One pole of two neighbouring mains outlets is joined and contacted by this piece. Measure x from the middle between the outlets, y from the line of the pins (positive away from the other pole) and z from the table, in mm.

- Pins of 4.0 or 4.8 come down at x = ±27 and end at z = 3.5. Some are sleeved down to z = 12.5.
- It hangs from an insulating face at z = 13.6, on 2 mm pegs at x = ±13.3, y = -1.8, which are closed over it. The face ends at x = ±15.9 and y = 1.6; past that the ceiling is at z = 12.6.
- Room: x to ±32, y from -8.8 to 5.1. At the pins a post narrows it to y = -6.5, and within 16 of the middle keep to y = 2, for a screw pillar and the wires. Below, stay above z = 7 within 3 of the middle, where the housing rises, above a slope from there to z = 4 at x = ±11, and above z = 4 beyond.
- It holds a single 3.8 gauge pin with 2 N or more, for 5,000 insertions.
- It carries 16 A and takes two soldered 1 mm² wires.
- 400,000 are needed a year.

Grip, current path and peg holes can all come from one strip. I stamp and bend it from 0.8 mm spring-hard phosphor bronze in a progressive die.

The middle is a channel, open below, whose walls run on as two leaves at each pin. The outer leaf is straight. The inner one is cranked 13°, because the web needs width for its pegs while the leaves must close to 2.1 mm. They grip between z = 6.8 and 10.2, below the sleeves, and flared lips lead the pin in.

A 4.8 mm pin moves each leaf 1.35 mm, with about 11.5 N by estimate. At the root that is 11.5 x 17 / (6.1 x 0.8² / 6) = 300 MPa, against a yield near 550. A 1 mm radius eases the corner there; life is to be tested. At 7 N a leaf and a friction of 0.15, the gauge is held with 2.1 N: a thin margin, to be tested.

The walls arch to z = 7.4 over the housing's rise. Two 1.6 mm holes near the middle take the wires.

The part in FreeCAD (millimetres):

```python
"""Contact bar."""

import math
import FreeCAD as App
import Part
from FreeCAD import Vector

PITCH = 54
HALF = PITCH / 2
PIN_PITCH = 19
STRIP_T = 0.8
EYE_BLEND = 1
PEG_HOLE = 2.2
WIRE_HOLE = 1.6
PLATE_TOP = 13.8
PLATE_T = 1.2
PLATE_UNDER = PLATE_TOP - PLATE_T
SEAT_DEEP = 1
BAR_GAP, BAR_BEND = 2.1, 1.6  # a leaf presses a 3.8 gauge with 7 N, and a 4.8 pin with 11.5 N
BAR_TOP = PLATE_UNDER + SEAT_DEEP
WALL_TOP, ARCH_X, ARCH_Z = BAR_TOP - STRIP_T - BAR_BEND, 3, 7.4  # the walls arch over the housing's rise
LEAF_ROOT, CRANK_X, CRANK_ANGLE, LEAF_L = 10, 11, 13, 19
LEAF_LOW, TIP_LOW, LEAF_NECK = 4.6, 6.8, 9.8
LEAF_TOP, LEAF_FILLET = WALL_TOP - 0.5, 1  # a round relief at each leaf's root, from the flat wall up into the bend
LIP_L, LIP_Z, LIP_ANGLE, LIP_FLAT = 6, 10.2, 35, 1
BAR_PEG_X, BAR_EAR_L, BAR_EAR_W = 13.3, 4.6, 5
SOLDER_X, SOLDER_Z = 5, 8.8
CRANK = math.radians(CRANK_ANGLE)
OUTER_WALL = BAR_GAP / 2  # the walls' inner faces
INNER_WALL = -BAR_GAP / 2 / math.cos(CRANK) - (HALF - CRANK_X - BAR_BEND * math.tan(CRANK / 2)) * math.tan(CRANK)
BAR_MIDDLE = (OUTER_WALL + INNER_WALL) / 2


def upright_strip(points, y):
    """A flat strip with the outline of (x, z) points, from y to y + STRIP_T."""
    corners = [Vector(x, y, z) for x, z in points]
    return Part.Face(Part.makePolygon(corners + corners[:1])).extrude(Vector(0, STRIP_T, 0))


def round_topped_block(y_min, y_max, top, radius):
    """A block along half of the channel, with its two long upper edges rounded."""
    block = Part.makeBox(CRANK_X, y_max - y_min, top - ARCH_Z, Vector(0, y_min, ARCH_Z))
    edges = [e for e in block.Edges
             if abs(e.CenterOfMass.z - top) < 1e-6 and abs(e.CenterOfMass.x - CRANK_X / 2) < 1e-6]
    return block.makeFillet(radius, edges)


def contact_leaf():
    """One tapered leaf with its flared lip, along +x from the origin; a pin touches it on y = 0."""
    lip_x = LEAF_L - LIP_L
    blade = upright_strip([(0, LEAF_LOW), (lip_x, TIP_LOW), (LEAF_L, TIP_LOW), (LEAF_L, LIP_Z), (lip_x, LIP_Z), (lip_x, LEAF_NECK), (0, LEAF_TOP)], 0)

    def flare(radius, degrees, flat=0):
        """A point on the flare's bend, or on the flat that follows it."""
        a = math.radians(degrees)
        return Vector(lip_x,
                      STRIP_T + BAR_BEND - radius * math.cos(a) + flat * math.sin(a),
                      LIP_Z + radius * math.sin(a) + flat * math.cos(a))

    r_in, r_out = BAR_BEND, BAR_BEND + STRIP_T
    profile = Part.Wire([
        Part.Arc(flare(r_out, 0), flare(r_out, LIP_ANGLE / 2), flare(r_out, LIP_ANGLE)).toShape(),
        Part.LineSegment(flare(r_out, LIP_ANGLE), flare(r_out, LIP_ANGLE, LIP_FLAT)).toShape(),
        Part.LineSegment(flare(r_out, LIP_ANGLE, LIP_FLAT), flare(r_in, LIP_ANGLE, LIP_FLAT)).toShape(),
        Part.LineSegment(flare(r_in, LIP_ANGLE, LIP_FLAT), flare(r_in, LIP_ANGLE)).toShape(),
        Part.Arc(flare(r_in, LIP_ANGLE), flare(r_in, LIP_ANGLE / 2), flare(r_in, 0)).toShape(),
        Part.LineSegment(flare(r_in, 0), flare(r_out, 0)).toShape(),
    ])
    lip = Part.Face(profile).extrude(Vector(LIP_L, 0, 0))
    return blade.fuse(lip).removeSplitter()


def make_contact_bar():
    """A channel, open below, whose walls run on as two pairs of leaves for pins of 4.0 to 4.8 (CEE 7/16, 7/4)"""
    crank = Vector(CRANK_X, INNER_WALL + BAR_BEND, 0)
    z_axis = Vector(0, 0, 1)

    # Half of the channel, and its walls' arched skirts.
    channel = round_topped_block(INNER_WALL - STRIP_T, OUTER_WALL + STRIP_T, BAR_TOP, BAR_BEND + STRIP_T)
    channel = channel.cut(round_topped_block(INNER_WALL, OUTER_WALL, BAR_TOP - STRIP_T, BAR_BEND))
    skirt = [(ARCH_X, ARCH_Z), (LEAF_ROOT, LEAF_LOW), (CRANK_X, LEAF_LOW), (CRANK_X, WALL_TOP), (ARCH_X, WALL_TOP)]
    bar = channel.multiFuse([upright_strip(skirt, INNER_WALL - STRIP_T), upright_strip(skirt, OUTER_WALL)]).removeSplitter()

    # The relief that frees the leaves from the web.
    relief = Part.makeBox(LEAF_L, 2 * PIN_PITCH, LEAF_L, Vector(LEAF_ROOT, -PIN_PITCH, LEAF_TOP))
    root_edges = [e for e in relief.Edges
                  if abs(e.CenterOfMass.x - LEAF_ROOT) < 1e-6 and abs(e.CenterOfMass.z - LEAF_TOP) < 1e-6]
    bar = bar.cut(relief.makeFillet(LEAF_FILLET, root_edges))

    # The outer leaf runs straight on; the inner one is cranked toward it.
    section = Part.Face(Part.makePolygon([
        Vector(CRANK_X, INNER_WALL - STRIP_T, LEAF_LOW),
        Vector(CRANK_X, INNER_WALL, LEAF_LOW),
        Vector(CRANK_X, INNER_WALL, LEAF_TOP),
        Vector(CRANK_X, INNER_WALL - STRIP_T, LEAF_TOP),
        Vector(CRANK_X, INNER_WALL - STRIP_T, LEAF_LOW),
    ]))
    bend = section.revolve(crank, z_axis, CRANK_ANGLE)
    leaf = contact_leaf()
    outer_leaf = leaf.translated(Vector(CRANK_X, OUTER_WALL, 0))
    inner_leaf = leaf.mirror(Vector(0, 0, 0), Vector(0, 1, 0)).translated(Vector(CRANK_X, INNER_WALL, 0))
    inner_leaf = inner_leaf.rotated(crank, z_axis, CRANK_ANGLE)

    # The web runs on as an ear, which a peg is closed over.
    web_low = BAR_TOP - STRIP_T
    neck_w = OUTER_WALL - INNER_WALL - 2 * BAR_BEND
    neck = Part.makeBox(BAR_PEG_X, neck_w, STRIP_T, Vector(0, BAR_MIDDLE - neck_w / 2, web_low))
    ear = Part.makeBox(BAR_EAR_L, BAR_EAR_W, STRIP_T,
                       Vector(BAR_PEG_X - BAR_EAR_L / 2, BAR_MIDDLE - BAR_EAR_W / 2, web_low))
    corners = [e for e in ear.Edges if abs(e.CenterOfMass.z - (web_low + STRIP_T / 2)) < 1e-6]
    ear = ear.makeFillet(EYE_BLEND, corners).fuse(neck)
    ear = ear.cut(Part.makeCylinder(PEG_HOLE / 2, STRIP_T + 2, Vector(BAR_PEG_X, BAR_MIDDLE, web_low - 1)))

    bar = bar.multiFuse([bend, outer_leaf, inner_leaf, ear]).removeSplitter()

    # A solder hole in the outer wall.
    bar = bar.cut(Part.makeCylinder(WIRE_HOLE / 2, STRIP_T + 1, Vector(SOLDER_X, OUTER_WALL - 0.5, SOLDER_Z), Vector(0, 1, 0)))

    return bar.fuse(bar.mirror(Vector(0, 0, 0), Vector(1, 0, 0))).removeSplitter()


result = make_contact_bar()
Part.show(result)
```
